Two identical jaws, one turned over, grip an upright plastic sprue of 6 to 10 mm. Datum: the pivot axis at mid-thickness, jaw shut on 6 mm; x outward, y toward the tip.

- The pivot pin is 4.96 mm. The sprue's centre lies at x = −9, y = 38, on the line between the jaws.
- Flat cheeks 16.2 mm apart guide the jaw and reach to y = 8.
- A link drives it through a 4 mm pin, held in the jaw at x = 4, y = −22. The link is 4 mm thick, from 0.05 to 4.05 mm above mid-thickness, with a 4.5 mm end radius.
- The jaw opens by 14°.
- Grip force is up to 250 N at 8 bar; a 1 kg part must not slip.
- 600 pieces a year, with warm plastic and oil mist.

The sprue must find the centre and not slide down. The pad has a 90° vee, 3 mm deep, with grooves at 2.5 mm pitch across the sprue. A sprue up to about 8.5 mm seats on the vee's faces; a thicker one bears on its edges.

Vee, teeth and the link's slot would take many cuts from bar, so I have the jaw investment-cast. The pad is 28 mm wide to steady the sprue. It starts at y = 26, well beyond the cheeks, and has a 14 × 7 mm window.

Casting is too rough for the hinge. The sides are milled to 16 mm, 0.1 mm short of each cheek, and the pin holes are reamed: 5 mm at the pivot, 3.98 mm to grip the link's pin. The 4.6 mm slot lies off centre, where the link runs.

At 250 N the arm bends at under 20 MPa, so wear decides the material: 42CrMo4, hardened at the pad.

The part in CadQuery (millimetres):

```python
"""Jaw."""

import math
import cadquery as cq

JAW_T = 16
JAW_X = 9
JAW_L = 50
JAW_TAIL = (4, -22)
PAD_W = 28
PAD_FROM = 26
SPRUE_D, VEE_Y, VEE_DEPTH, TOOTH_PITCH, TOOTH_H = 6, (PAD_FROM + JAW_L) / 2, 3, 2.5, 1
PAD_FACE = SPRUE_D / math.sqrt(2) - VEE_DEPTH - JAW_X
JAW_STOCK, JAW_MILLED = 0.5, 16  # the sides that run between the cheeks are milled
TOGGLE_T = 4
TOGGLE_R = 4.5
PIN_SEAT = 3.98
SIDES = (-1, 1)


def block(x0, x1, y0, y1, z0, z1):
    return cq.Workplane(origin=((x0 + x1) / 2, (y0 + y1) / 2, (z0 + z1) / 2)).box(
        abs(x1 - x0), abs(y1 - y0), abs(z1 - z0)
    )


def pin_hole(d, low, top, point):
    """A reamed hole along z, with a lead-in at both ends."""
    r, lead = d / 2, 0.3
    return (
        cq.Workplane("XZ", origin=(*point, 0))
        .polyline([(0, low), (r + lead, low), (r, low + lead), (r, top - lead), (r + lead, top), (0, top)])
        .close()
        .revolve(360, (0, 0), (0, 1))
    )


def outline(*points):
    """A face through corners (u, v) or rounded corners (u, v, radius)."""
    corners = [p[:2] for p in points]
    face = cq.Sketch().polygon([*corners, corners[0]])
    for u, v, radius in (p for p in points if len(p) == 3):
        face = face.reset().vertices(cq.selectors.NearestToPointSelector((u, v, 0))).fillet(radius)
    return face.reset()


JAW_WINDOW = (14, 7)


def jaw_casting():
    """Drawn shut on the sprue, about its pivot."""
    (x, y), r, face = JAW_TAIL, TOGGLE_R, PAD_FACE
    pad = [(face, JAW_L), (face, VEE_Y + VEE_DEPTH), (face + VEE_DEPTH, VEE_Y), (face, VEE_Y - VEE_DEPTH)]
    side = outline(
        (x - r, y - r, 4), (x + r, y - r, 4), (x + r, 6, 10), (face + 9, PAD_FROM + 4, 10), (face + 7, JAW_L, 2),
        *pad,
        (face, PAD_FROM + 2), (face + 2, PAD_FROM), (-5, 14, 6), (-7, -4, 5), (x - r, -12, 5),
    )
    z, w = JAW_T / 2 + JAW_STOCK, PAD_W / 2
    front = outline(
        (y - r, -z), (PAD_FROM, -z, 2), (PAD_FROM, -w), (JAW_L, -w, 8),
        (JAW_L, w, 8), (PAD_FROM, w), (PAD_FROM, z, 2), (y - r, z),
    )
    jaw = (
        cq.Workplane("XY")
        .placeSketch(side)
        .extrude(PAD_W / 2, both=True)
        .intersect(cq.Workplane("YZ").placeSketch(front).extrude(20, both=True))
        .cut(cq.Workplane("YZ").center(VEE_Y, 0).slot2D(*JAW_WINDOW).extrude(20, both=True))
    )
    for start, end in zip(pad, [*pad[1:], (face, PAD_FROM)]):  # teeth across the sprue, on the pad and in its vee
        teeth = cq.Workplane("XZ", origin=(*start, 0)).rarray(1, TOOTH_PITCH, 1, 10).polygon(4, 2 * TOOTH_H)
        run = cq.Vector(*end) - cq.Vector(*start)
        jaw = jaw.cut(cq.Compound.makeCompound([cq.Solid.extrudeLinear(t, [], run) for t in teeth.vals()]))
    return jaw.cut(block(-10, 10, y - 2 * r, y + r + 1.5, -0.25, TOGGLE_T + 0.35).edges("|X").fillet(1))


jaw = jaw_casting()
for s in SIDES:
    jaw = jaw.cut(block(-PAD_W, PAD_W, -JAW_L, JAW_MILLED, s * JAW_T / 2, s * PAD_W))
jaw = jaw.cut(pin_hole(5, -JAW_T / 2, JAW_T / 2, (0, 0)))
jaw = jaw.cut(pin_hole(PIN_SEAT, -JAW_T / 2, JAW_T / 2, JAW_TAIL))

result = jaw
```
